Between two links of a robot arm a 6 mm gap stays open for a spanner. Once the screws are tight, this ring and a rubber band close it. Datum: joint axis, z = 0 at the still rim, 116 mm across.

- Inside: a 111.9 mm aluminium flange rises to z = 1; screw heads reach a radius of 54 mm.
- At z = 6 a metal face, flat from radius 55.2 to 58.35 mm and chamfered from there to 58.75 mm, turns past at up to 150°/s. The ring must seal against it.
- The band sits outside, on a 114.4 mm seat from the rim up to z = 4.8. It squeezes inward and pushes the ring toward the turning face.
- Nothing may stand out beyond 117.5 mm.
- It goes on and comes off with both links in place.
- IP54, no grease, 0 to 45 °C.
- 9,000 a year.

The ring rubs dry on metal at 0.15 m/s and has to spring open, and acetal does both. It is injection-moulded.

Its section is an L. A sleeve about 1.1 mm thick stands over the flange with a 112 mm bore, widened to 112.5 mm at the foot, 2 mm clear of the screw heads, and gives the band its seat. A 1.2 mm flange at the top reaches 116.4 mm, 0.15 mm a side inside the edge of the turning face's flat. The band pushes under this flange and so keeps it on the face.

The ring is 5.67 mm high in a gap of 6 mm. It floats, and the band alone sets the pressure.

A 0.5 mm split lets it go on from the side. Opened to twice its radius, the flange's edge, 1.41 mm outside the section's centroid, strains by 1.41 × (1/56.8 − 1/113.6) = 1.2%, which acetal stands. At 20 °C the band then draws the split shut: the sleeve's foot closes to 112.5 − 0.5/π = 112.34 mm, 0.44 mm over the 111.9 mm flange inside.

The foot is so wide for the cold. Acetal shrinks by 0.11 mm per metre and kelvin, aluminium by 0.023: at 0 °C the shut foot measures 112.09 mm, the flange inside 111.85 mm, and the split still shuts. A 112.1 mm foot would have to shut to 111.69 mm, and the split would stay π × 0.16 = 0.5 mm open, also in the ring's own flange, where the band does not cover it. The wide part ends at z = 1.5, so that its step clears the flange inside even when the ring sinks to the rim.

At 45 °C the loose ring can lie (112.65 − 111.96) / 2 = 0.35 mm off centre. Its flange's edge then comes to 58.28 + 0.35 = 58.63 mm from the axis, which leaves 0.12 mm to the limit for moulding; a 117.3 mm flange would stand out by 0.3 mm. The band moves with the ring, so its designer is asked to keep it within 116.2 mm, measured on the shut ring.

The part in build123d (millimetres):

```python
"""Large sliding ring."""

from itertools import accumulate
from math import cos, hypot, radians, sin
from types import SimpleNamespace
from build123d import *

SHOULDER_HEIGHT = 122
UPPER_ARM = 408
FOREARM = 376
FOREARM_STEP = 121.5
POSE = (34, 19, 10, 86, -70, -75)
LARGE = SimpleNamespace(
    name="Large",
    barrel=120, front=-60.5, rim=44, slant=15, wall=4, blend=5, scallop=24,
    branch=116, branch_end=70, recess_d=112, recess=6,
    top=80, cap_wall=2.5, cap_edge=6, cap_bead=8, facet=36,
    seam_d=117.5, mate=-76.5, flange_t=7, ring_face=-64.5,
    coupling=5, coupling_pcd=99, coupling_length=16, coupling_thread=9.3, washer=(9, 1), keyhole=9.8, head_room=0.7, locator=3, locator_z=3.1,
    stator_rib=5, rib=2.6, boss=9, cored=4, rib_rings=(20, 41), window=(-8, 39, 6, 8.5),
    gear=110, gear_seat=-31, gear_screw=4, gear_pcd=100, gear_count=12, gear_length=35, gear_sink=5.2,
    spline=85, spline_t=10, collar=88.4, pitch_d=63.5, hat_wall=0.6, brim=3.5, race=88, race_face=-56,
    spline_pilot=2.5, spline_seal=(68, 1), brim_seal=(90, 1), hub_seal=(18, 1),
    output_pcd=77, output_pairs=6, output_length=20, cam_screw=3, cam_pcd=23.5, cam_web=4, cam_length=10, cam_pilot=6,
    plate=4.5, seal=(30, 40, 7), front_bearing=(30, 42, 7), rear_bearing=(25, 37, 7),
    stator=85, stack=23, stack_z=-18.5, winding=5.5, air_gap=63, rotor_bore=51, stator_rim=2.2,
    shaft_start=-60, shaft_bore=16, rear_seat=18, deck=24, deck_d=109, rear_pcd=100, rear_boss=14, brake_r=38, reader_r=38,
    clutch=29, clutch_strip=0.55, clutch_free=5.7, clutch_force=215, slip=2.2, groove=21, circlip=(1.2, 2.8),  # DIN 471 22
    wheel_bore=22, spoke_root=5.6, spoke_blend=5, sensor_angle=180,
    tube=12, tube_bore=9, tube_bearing=(12, 18, 4), track=13.5, grip=4.2, hub=38, hub_boss=20, hub_pcd=29,
    post=50, post_pcd=100, spacer_pcd=96, board=108, plug_r=46,
    edge_terminal=(19, 0), centre_terminal=(40, 142), edge_plug=(36, -18), centre_plug=(12, -16),
    size=25, ratio=121, rated=133, peak=207, shock=376, speed=150)
SMALL = SimpleNamespace(
    name="Small",
    barrel=77, front=-42, rim=32.5, slant=13, wall=2.8, blend=3.5, scallop=18,
    branch=75, branch_end=50.5, recess_d=71, recess=5,
    top=62, cap_wall=2, cap_edge=3, cap_bead=5, facet=23,
    seam_d=75.5, mate=-57, flange_t=6.5, ring_face=-47,
    coupling=3, coupling_pcd=62, coupling_length=12, coupling_thread=6.5, washer=(6, 0.5), keyhole=6.8, head_room=0, locator=2.5, locator_z=2.6,
    stator_rib=4.8, rib=1.8, boss=6.5, cored=0, rib_rings=(12, 25), window=(-6, 24, 5, 8.5),
    gear=70, gear_seat=-24, gear_screw=3, gear_pcd=64, gear_count=8, gear_length=25, gear_sink=3.2,
    spline=50, spline_t=6, collar=54, pitch_d=35.6, hat_wall=0.4, brim=2.5, race=54, race_face=-41,
    spline_pilot=2, spline_seal=(38, 0.6), brim_seal=(56, 1), hub_seal=(12, 1),
    output_pcd=44, output_pairs=4, output_length=16, cam_screw=2, cam_pcd=16, cam_web=2.5, cam_length=6, cam_pilot=4,
    plate=3, seal=(20, 28, 4), front_bearing=(20, 32, 7), rear_bearing=(17, 26, 5),
    stator=50, stack=14, stack_z=-13, winding=4, air_gap=35, rotor_bore=26, stator_rim=1.6,
    shaft_start=-44.5, shaft_bore=10.5, rear_seat=12.5, deck=16.5, deck_d=69, rear_pcd=61, rear_boss=9, brake_r=22.5, reader_r=21.5,
    clutch=21, clutch_strip=0.28, clutch_free=5.5, clutch_force=47, slip=0.35, groove=15.2, circlip=(1, 2.2),  # DIN 471 16
    wheel_bore=16, spoke_root=3.7, spoke_blend=3, sensor_angle=0,
    tube=8, tube_bore=5.5, tube_bearing=(8, 12, 3.5), track=9, grip=3.6, hub_boss=14,
    hub=24, hub_pcd=18.5,
    post=40, post_pcd=62, spacer_pcd=59, board=69, plug_r=28.5,
    edge_terminal=(21, -52), centre_terminal=(28, 142), edge_plug=(17.5, 3.5), centre_plug=(11.5, -4),
    size=14, ratio=101, rated=13.5, peak=34, shock=66, speed=180)
SPACER = 25
SLIDING_WALL, SLIDING_FLANGE, SLIDING_SPLIT = 1.2, 1.2, 0.5
CLUTCH_GAP = 0.8
WASHER_T = 1.2
LINING_T = 0.8
WHEEL_T = 1.5
CLUTCH_SPRING = 3
SHIM_T = 1.5
CLUTCH_Z, LINING_Z, WHEEL_Z, TOP_LINING_Z, TOP_WASHER_Z, SPRING_Z, SHIM_Z, CIRCLIP_Z = accumulate(
    (CLUTCH_GAP, WASHER_T, LINING_T, WHEEL_T, LINING_T, WASHER_T, CLUTCH_SPRING, SHIM_T))  # over the rear flange
PIN_NECK = 2
PIN_X = -3
RETAINER_DEPTH = 0.5
SHAFT_END = 15.5
TUBE_SEAL_W = 3
RING_H = 5.4
READER_H = 2.5
READER_GAP = 0.6
RING_TRAVEL = 0.6  # the output tube stands this far past its encoder ring
BUSH_D = 10
for m in (LARGE, SMALL):
    m.r = m.barrel / 2
    m.face = m.branch_end - m.recess
    m.web = m.mate + m.flange_t
    m.seam = m.ring_face - m.mate - m.recess
    m.brim_z = m.gear_seat - m.plate
    m.stack_end = m.stack_z + m.stack
    m.pilot = m.stator - m.stator_rim - 0.8
    m.bearing_z = m.gear_seat - 2
    m.bearing_end = m.bearing_z + m.front_bearing[2]
    m.shaft_groove, m.bore_groove = m.front_bearing[0] - 2 * RETAINER_DEPTH, m.front_bearing[1] + 2 * RETAINER_DEPTH
    m.seal_z = m.bearing_z - 2 - m.seal[2]
    m.flats = m.wheel_bore - 1.5
    m.pin_r = m.brake_r + PIN_X
    m.wheel = m.pin_r - PIN_NECK / 2 - 0.5
    m.circlip_z = m.deck + CIRCLIP_Z
    m.groove_top = m.circlip_z + m.circlip[0]
    m.lip = m.r - m.cap_wall + 1.3
    m.board_z = m.deck + SPACER
    m.edge_bush = (m.board - BUSH_D) / 2
    m.output_ring_z = m.board_z - READER_H - READER_GAP - RING_H
    m.tube_end = m.output_ring_z + RING_H + RING_TRAVEL
    m.tube_seal = (*m.tube_bearing[:2], TUBE_SEAL_W)
    m.tube_bearing_z = m.deck + SHAFT_END - m.tube_bearing[2]
    m.motor_ring, m.output_ring = (m.wheel_bore, 2 * m.reader_r - 20), (m.tube, 2 * m.track + 5)
    m.hub_seal_z = m.web - 2.2
    m.spline_faces = [(m.web, 1), (m.web + m.spline_t, -1)]  # each with the way into the metal
    m.brim_faces = [(m.brim_z - m.brim, 1), (m.brim_z, -1)]
    m.gear_angles = [(k + 0.5) * 360 / m.gear_count for k in range(m.gear_count)]
    m.rear_angles = [side * (m.gear_angles[0] + a) for side in (1, -1) for a in (0, 90)]
    m.output_angles = [(k + side / 6) * 360 / m.output_pairs for k in range(m.output_pairs) for side in (-1, 1)]
    m.gear_thread = 2 * m.gear_screw + 0.5
PLATE_T = 12
BEND_END = 68


def polar(r, angle):
    return r * cos(radians(angle)), r * sin(radians(angle))


def chamfered(points):
    """An outline whose corners (r, z, c) are broken by c."""
    out = []
    for k, (r, z, *c) in enumerate(points):
        if not c:
            out.append((r, z))
            continue
        for r1, z1, *_ in (points[k - 1], points[(k + 1) % len(points)]):
            step = c[0] / hypot(r1 - r, z1 - z)
            out.append((r + (r1 - r) * step, z + (z1 - z) * step))
    return out


def half_section(points, rounds=()):
    """The sketch of a round piece from its (r, z) corners; rounds: (corner's number, radius)."""
    with BuildSketch(Plane.XZ) as sketch:
        with BuildLine():
            Polyline(*chamfered(points), close=True)
        make_face()
        for k, radius in rounds:
            fillet(sketch.vertices().sort_by_distance((*points[k][:2], 0))[0], radius)
    return sketch.sketch


def outward(r, z, angle=0):
    """A face at radius r that looks away from the z axis; its x runs along z."""
    return Plane(origin=(*polar(r, angle), z), x_dir=(0, 0, 1), z_dir=(*polar(1, angle), 0))


def block(x0, x1, y0, y1, z0, z1, mode=Mode.ADD):
    with Locations((x0, y0, z0)):
        Box(x1 - x0, y1 - y0, z1 - z0, align=Align.MIN, mode=mode)


INLET_ANGLE = 90  # the connector points to the wall
BEND_FACE = Plane(origin=(BEND_END - SMALL.recess, 0, -FOREARM_STEP), x_dir=(0, 0, -1), z_dir=(1, 0, 0))


def spin(angle):
    return Rot(0, 0, angle)


def lift(z):
    return Pos(0, 0, z)


def branch(m):
    return outward(m.face, 0).location


BASE = lift(PLATE_T) * spin(INLET_ANGLE)
HOUSING, OUTPUT = [None] * 6, [None] * 6  # each module's frame on its housing's side and on its output's side
OUTPUT[0] = BASE * lift(SHOULDER_HEIGHT)
HOUSING[0] = OUTPUT[0] * spin(180 - INLET_ANGLE + POSE[0])
OUTPUT[1] = HOUSING[0] * branch(LARGE) * lift(-LARGE.mate)
HOUSING[1] = OUTPUT[1] * spin(POSE[1])
HOUSING[2] = HOUSING[1] * Pos(UPPER_ARM, 0, 0) * spin(180)
OUTPUT[2] = HOUSING[2] * spin(180 + POSE[2])
HOUSING[3] = OUTPUT[2] * Pos(FOREARM, 0, -FOREARM_STEP) * Rot(0, 180, 0)
OUTPUT[3] = HOUSING[3] * spin(POSE[3])
for k in (4, 5):
    HOUSING[k] = OUTPUT[k - 1] * lift(SMALL.mate) * branch(SMALL).inverse()
    OUTPUT[k] = HOUSING[k] * spin(POSE[k])
FORE_ENDS = [OUTPUT[2] * BEND_FACE.location, HOUSING[3] * branch(SMALL)]
LARGE.housings, LARGE.outputs, SMALL.housings, SMALL.outputs = HOUSING[:3], OUTPUT[:3], HOUSING[3:], OUTPUT[3:]
LARGE.seams = [at * lift(LARGE.mate) for at in LARGE.outputs]
SMALL.seams = [at * lift(SMALL.mate) for at in SMALL.outputs] + FORE_ENDS
m = LARGE

r, rim, step, top = m.recess_d / 2, m.seam_d / 2 - 0.55, m.seam - SLIDING_FLANGE, m.seam - 0.03
foot, ledge = r + 0.25, 1.5  # the wide foot clears the aluminium flange inside, even when shut at 0 °C
with BuildPart() as part:
    revolve(half_section([(foot, 0.3), (r + SLIDING_WALL - 0.06, 0.3), (r + SLIDING_WALL, step), (rim, step), (rim, top), (r, top), (r, step),
                          (r + 0.04, ledge), (foot, ledge)]), Axis.Z)
    block(-m.r, 0, -SLIDING_SPLIT / 2, SLIDING_SPLIT / 2, 0, m.seam, Mode.SUBTRACT)

result = part.part
```
